A gas tank for switchgear has floor, front and roof folded from one 3 mm stainless sheet. This part closes one side of it for good.

Positions are from the front bottom corner inside the tank, rearward and up.
- The inside is 480 mm deep and 809 mm high. The shell's inside bends have a 3 mm radius.
- The rear wall fits between the two sides, with its outer face at 483 mm. The shell runs on to 489 mm.
- The shell's side edges stand 8.5 mm outside this part's inner face, and the cabinet's sheet 9 mm.
- Three horizontal ribs, 50 mm wide, back the part at heights of 282, 487 and 692 mm.
- Four M8 studs at 12 and 474, 253 and 773 mm hang the tank in its cabinet.
- Gas presses outward with 0.4 bar. Before it is filled, the tank is pumped out. No leak is allowed, and mass should be low.
- 1,200 a year.

The gas pressure sets the thickness, and the ribs allow it to be small. Unribbed, a 3 mm plate across 480 mm would see 0.04 × 480² / (2 × 3²) = 512 MPa. Between two ribs, 155 mm apart, the same sum gives 53 MPa. The widest field, 257 mm below the lowest rib, gives 147 MPa, to be proved by a pressure test.

Pumped out in open air, the tank would have 1 bar pressing inward, and the same field would see 0.1 × 257² / (2 × 3²) = 367 MPa. 304 yields at about 210 MPa. So the tank must be pumped out inside a vacuum chamber, with the pressure outside it lowered too, so that the two never differ by more than 0.4 bar.

The part is a plain laser-cut blank of 304, 489 × 808 mm. It has no holes: ribs and studs are welded on its faces, so only the rim can leak.

It goes inside the shell, whose edges stand 5.5 mm proud of it and give the weld a corner to lie in. It is 1 mm lower than the gap that it enters, as a shell folded slightly tight wouldn't take a blank of the full 809 mm. This leaves 0.5 mm at floor and roof for the weld to bridge. At the rear it runs 6 mm past the back wall, to give the weld there a corner too. The two front corners are rounded to 3 mm, to follow the shell's bends. The rear corners stay square, as the shell is flat there.

The part in build123d (millimetres):

```python
"""Tank side."""

from functools import cache
from build123d import *

TANK_YS, TANK_ZS, WALL, WALL_INSET = (285, 777), (625, 1440), 3, 6
INNER_YS = (TANK_YS[0] + WALL, TANK_YS[1] - WALL_INSET - WALL)
INNER_ZS = (TANK_ZS[0] + WALL, TANK_ZS[1] - WALL)
WELD_GAP = 0.5  # at floor and roof, so that the blank enters a tight shell; the origin stays in the shell's corner


def patch(us, vs, radius=0, mode=Mode.ADD):
    """A rectangle in a sketch, from edge to edge."""
    with Locations((sum(us) / 2, sum(vs) / 2)):
        w, h = abs(us[1] - us[0]), abs(vs[1] - vs[0])
        RectangleRounded(w, h, radius, mode=mode) if radius else Rectangle(w, h, mode=mode)


@cache
def make_tank_side():
    with BuildPart() as part:
        with BuildSketch() as blank:
            patch((0, TANK_YS[1] - INNER_YS[0]), (WELD_GAP, INNER_ZS[1] - INNER_ZS[0] - WELD_GAP))
            fillet(blank.vertices().group_by(Axis.X)[0], WALL)
        extrude(amount=WALL)
    return part.part


result = make_tank_side()
```
